- Intermediate shaft of a hoist's two-stage spur gearbox: takes torque from a 110-tooth wheel and drives a 68-tooth output wheel.
- Datum: shaft axis and the gearbox joint; distances run toward the drum.
- 6301 bearings (12 x 37 x 12 mm) at −12 to 0 and at 59.5 to 71.5 mm. Their inner rings are 20 mm across outside.
- First wheel: hub from 0 to 23 mm, 14 mm bore, 5 mm keyway. It must sit tight, and its hub bears on the first bearing's inner ring.
- Output wheel: module 1.5, 68 teeth, shift −0.4, face from 24 to 58 mm, axis 60 mm away. Ratio 68:12.
- The second bearing is already pressed into the case when the shaft goes in, by hand.
- Torque: 5.4 N m motor peak × 11 = 59 N m, at 227 rpm.
- Runs in grease. Yearly need: 30,000.

With 12 teeth at module 1.5, the pinion is small enough to be cut in one piece with the shaft. The whole is turned from 20MnCr5, hobbed, case-hardened to 60 HRC and ground at the seats.

A 12-tooth pinion is undercut below a profile shift of about 0.3, so it has +0.4, which matches the wheel's −0.4. Its teeth are 36.5 mm long and cover the wheel's full 34 mm face. A 1.5 mm chamfer brings their drum end down to 19.2 mm, inside the bearing's 20 mm inner ring.

The tooth roots lie at 15.45 mm diameter, above the 14 mm seat and the 12 mm journal. The hob therefore runs out freely at both ends, without a neck.

The wheel's seat is 0.03 mm tight and keyed. Even if only the 11 mm core beside the keyway carried the torque, it would see 16 × 59,000 / (π × 11³) = 226 MPa.

The first journal is a tight fit. The other is 11.99 mm, so it slides into its bearing and nothing is pressed through the balls.

The part in CadQuery (millimetres):

```python
"""Layshaft, along Z. Stations are heights from the open end of the hoist's housing toward the drum; the brief's zero, the cover's face at the gearbox joint, is at COVER_X = 262.5."""

from math import acos, atan2, cos, degrees, hypot, pi, radians, sin, tan
import cadquery as cq

PRESS = 0.03
JOURNAL_FIT = 0.008
EASY_JOURNAL = -0.01
LEAD_IN = 0.5
CENTRE_D, CENTRE_DEPTH = 4.25, 3.68  # DIN 332 A 2 x 4.25 without its pilot
LAY_PINION = (1.5, 12, 0.4)
PRESSURE_ANGLE = 20
B6301 = (12, 37, 12)
LAY_KEY = (5, 5, 18, 3)
KEYWAY_R = 0.381
CASE_X = 263
GASKET = 0.5
COVER_X = CASE_X - GASKET
LAY_SEAT_D = 14
LAY_X, LAY_PINION_X = COVER_X - B6301[2], (285.5, 322)
LAY_END_X, LAY_KEY_X = LAY_PINION_X[1] + B6301[2], (COVER_X + LAY_PINION_X[0]) / 2


def polar(radius, angle):
    return radius * cos(radians(angle)), radius * sin(radians(angle))


def outline(*corners):
    """A polygon; a third number rounds that corner."""
    points = [corner[:2] for corner in corners]
    sketch = cq.Sketch().polygon([*points, points[0]])
    for x, y, radius in (corner for corner in corners if len(corner) == 3):
        sketch = sketch.reset().vertices(cq.selectors.NearestToPointSelector((x, y, 0))).fillet(radius)
    return sketch.reset()


def shaft_end(radius, height, way, size=LEAD_IN):
    """The corners of a chamfer, in rising order; the round lies on from it that way."""
    return [(radius - size, height), (radius, height + way * size)][::way]


def press_end(radius, height, way):
    """A lead-in of 15 degrees for a press fit or a seal's lip."""
    return [(radius - 0.4, height), (radius, height + way * 1.5)][::way]


def undercut(radius, height, way):
    """DIN 509 E 0.6 x 0.2 at a shoulder; the seat lies on from it that way."""
    return [(radius - 0.2, height, 0.6), (radius - 0.2, height + way * 1.2), (radius, height + way * 2)][::way]


def between_centres(corners):
    """Revolves a shaft's outside, with a centre hole in each end."""
    start, end = corners[0][1], corners[-1][1]
    section = outline((0, start + CENTRE_DEPTH), (CENTRE_D / 2, start), *corners, (CENTRE_D / 2, end), (0, end - CENTRE_DEPTH))
    return cq.Workplane("XZ").placeSketch(section).revolve(360, (0, 0, 0), (0, 1, 0))


def tip_radius(gear):
    module, teeth, shift = gear
    return module * (teeth / 2 + 1 + shift)


def tooth_outline(workplane, gear):
    """Involute teeth with the root fillet of an ISO 53 hob, the first on +X."""
    module, teeth, shift = gear
    pressure, pitch, nose = radians(PRESSURE_ANGLE), module * teeth / 2, 0.38 * module
    base, tip, dedendum = pitch * cos(pressure), tip_radius(gear), 1.25 * module
    sunk = dedendum - shift * module - nose
    aside = pi * module / 4 - dedendum * tan(pressure) - nose * (1 - sin(pressure)) / cos(pressure)

    def on_fillet(normal):
        across, out = sunk / tan(normal) + nose * cos(normal), pitch - sunk - nose * sin(normal)
        return hypot(across, out), 180 / teeth - degrees(atan2(across, out) - (sunk / tan(normal) - aside) / pitch)

    def on_involute(radius):
        roll = acos(base / radius)
        return radius, degrees(module * (pi / 2 + 2 * shift * tan(pressure)) / (2 * pitch) + tan(pressure) - pressure - tan(roll) + roll)

    root = [on_fillet(radians(normal)) for normal in (PRESSURE_ANGLE, 28, 42, 65)]
    flank = [root[0], *[on_involute(root[0][0] + share * (tip - root[0][0])) for share in (0.15, 0.4, 0.7, 1)]]
    gap = [*root, (pitch - sunk - nose, 180 / teeth), *[(radius, 360 / teeth - angle) for radius, angle in root[::-1]]]
    workplane = workplane.moveTo(*polar(root[0][0], -root[0][1]))
    for centre in (360 * k / teeth for k in range(teeth)):
        rising = [polar(radius, centre - angle) for radius, angle in flank]
        falling = [polar(radius, centre + angle) for radius, angle in flank[::-1]]
        bottom = [polar(radius, centre + angle) for radius, angle in gap]
        workplane = (
            workplane.spline(rising[1:], includeCurrent=True)
            .threePointArc(polar(tip, centre), falling[0])
            .spline(falling[1:], includeCurrent=True)
            .spline(bottom[1:], includeCurrent=True)
        )
    return workplane.close()


def tooth_gaps(gear, start, end):
    """The gaps to take out of a turned blank."""
    blank = cq.Workplane("XY", origin=(0, 0, start)).circle(1.5 * tip_radius(gear))
    return tooth_outline(blank, gear).extrude(end - start)


def key_seat(key, shaft_d, middle):
    """The seat of a round-ended key, on the +X side of a shaft."""
    width, height, length, depth = key
    return (
        cq.Workplane("YZ", origin=(shaft_d / 2 - depth, 0, middle))
        .slot2D(length, width, 90)
        .extrude(height)
        .faces("<X")
        .edges()
        .fillet(KEYWAY_R)
    )


def layshaft_section():
    """Tight journal, wheel seat, pinion, and a journal that slides into its bearing behind the output wheel; heights are stations."""
    journal, easy, seat, tip = (B6301[0] + JOURNAL_FIT) / 2, (B6301[0] + EASY_JOURNAL) / 2, (LAY_SEAT_D + PRESS) / 2, tip_radius(LAY_PINION)
    start, end = LAY_PINION_X
    return [*press_end(journal, LAY_X, 1), *undercut(journal, COVER_X + LEAD_IN, -1), *press_end(seat, COVER_X + LEAD_IN, 1), *undercut(seat, start, -1),
            *shaft_end(tip, start, 1), *shaft_end(tip, end, -1, 1.5), *undercut(easy, end, 1), *press_end(easy, LAY_END_X, -1)]


result = (
    between_centres(layshaft_section())
    .cut(tooth_gaps(LAY_PINION, LAY_PINION_X[0] - 1, LAY_PINION_X[1]))
    .cut(key_seat(LAY_KEY, LAY_SEAT_D, LAY_KEY_X))
)
```
